An electric gripper hangs over food, so its two gears must be shut in. Design the case; the gripper's frame closes it as a flat lid. We build 100 a year.

Datum: the middle of the lead screw, which runs along x. The lid's face is at x = 3.6, the motor's at -6. The pinion, 17.6 mm over its teeth, sits on the screw; the wheel, 33.6, sits at y = 24. Both are 5 wide, centred on x = 0. The screw's bush is 8 mm outside with a 12 x 1 flange inside the case. The motor has a 12 mm pilot and four M3 on a 22 circle, at 45°. Two 6 mm guide rods pass at z = ±13 and on into the lid. Stay clear of three neighbours: the closed fingers start at y = -13, the left jaw stops at x = -7, and from z = 21 up the motor's round body reaches past its face to x = -4, between y = 16 and 32.

The frame takes M4 screws at y = -3, z = 39 and 48, and M3 screws from the lid's side at y = 40, z = ±16. If one jaw jams, the screw pushes 160 N on the bush.

The gears run well only if motor and screw stand exactly 24 mm apart. I mill the case from 6061 so that the motor's pilot, the bush's bore and the rod holes are all cut from one side in one set-up. The rods then also line the case up with the lid.

The case is 9.6 mm thick. Two overlapping round rooms, 18.4 and 35 mm across, follow the gears with 0.4 and 0.7 mm to spare. They leave a 2.4 mm floor, just enough to sink the motor's flat-head screws behind the wheel. The bush's flange spreads 160 N over 63 mm², only 2.5 MPa.

A tongue rises to z = 53 for the two M4 screws, and the far corners hold the M3 threads. Outside corners are rounded 5 mm for wiping.

CAD program (CadQuery, mm):

```python
"""Gear case."""

import cadquery as cq

SUNK, FLAT_HEAD = 0.2, 2.24  # ISO 10642: depth of a head under the face, and its diameter by the thread's
CLEAR = {2: 2.4, 2.5: 2.9, 3: 3.4, 4: 4.5, 5: 5.5, 6: 6.6, 8: 9}
MODULE = 0.8
WHEEL_TEETH = 40
PINION_TEETH = 20
CENTRES = MODULE * (WHEEL_TEETH + PINION_TEETH) / 2
CASE_X, CASE_Y, CASE_H, CASE_CORNER = 6, (-12, 44.5), 41, 5  # gear case and frame shut the gears in between -CASE_X and CASE_X
GEAR_ROOM_X, GEAR_ROOMS = 3.6, ((0, 18.4), (CENTRES, 35))
TONGUE_BACK, TONGUE_TOP, TONGUE_SCREWS = 9, 53, ((-3, 39), (-3, 48))
LID_SCREWS = ((40, -16), (40, 16))
ROD_D = 6
ROD_Z = 13
BUSH_D = 8
MOTOR_PCD = 22
MOTOR_PILOT_D = 12

RODS = ((0, -ROD_Z), (0, ROD_Z))
CASE_FOOT = [(CASE_Y[0], -CASE_H / 2), (CASE_Y[1], -CASE_H / 2), (CASE_Y[1], CASE_H / 2)]
CASE_CORNERS = CASE_FOOT + [(TONGUE_BACK, CASE_H / 2), (TONGUE_BACK, TONGUE_TOP), (CASE_Y[0], TONGUE_TOP)]

floor = cq.Workplane("YZ", origin=(-GEAR_ROOM_X, 0, 0))
face = cq.Workplane("YZ", origin=(GEAR_ROOM_X, 0, 0))

case = (
    cq.Workplane("YZ", origin=(-CASE_X, 0, 0))
    .polyline(CASE_CORNERS)
    .close()
    .extrude(CASE_X + GEAR_ROOM_X)
    .edges("|X")
    .fillet(CASE_CORNER)
)
for y, d in GEAR_ROOMS:
    case = case.cut(floor.moveTo(y, 0).circle(d / 2).extrude(2 * GEAR_ROOM_X))

# The motor's pilot and the lead screw's bush lie in one floor; the two rods dowel the case to the frame.
case = (
    case.copyWorkplane(floor)
    .center(CENTRES, 0)
    .polarArray(MOTOR_PCD / 2, 45, 360, 4)
    .cskHole(CLEAR[3], FLAT_HEAD * 3 + 2 * SUNK, 90)
)
case = case.copyWorkplane(floor).pushPoints([(CENTRES, 0)]).hole(MOTOR_PILOT_D)
case = case.copyWorkplane(floor).pushPoints([(0, 0)]).hole(BUSH_D)
case = case.copyWorkplane(face).pushPoints(RODS).hole(ROD_D)
case = case.copyWorkplane(face).pushPoints(TONGUE_SCREWS).hole(CLEAR[4])
case = case.copyWorkplane(face).pushPoints(LID_SCREWS).hole(3)  # a tapped hole is drawn at its major diameter

result = case
```
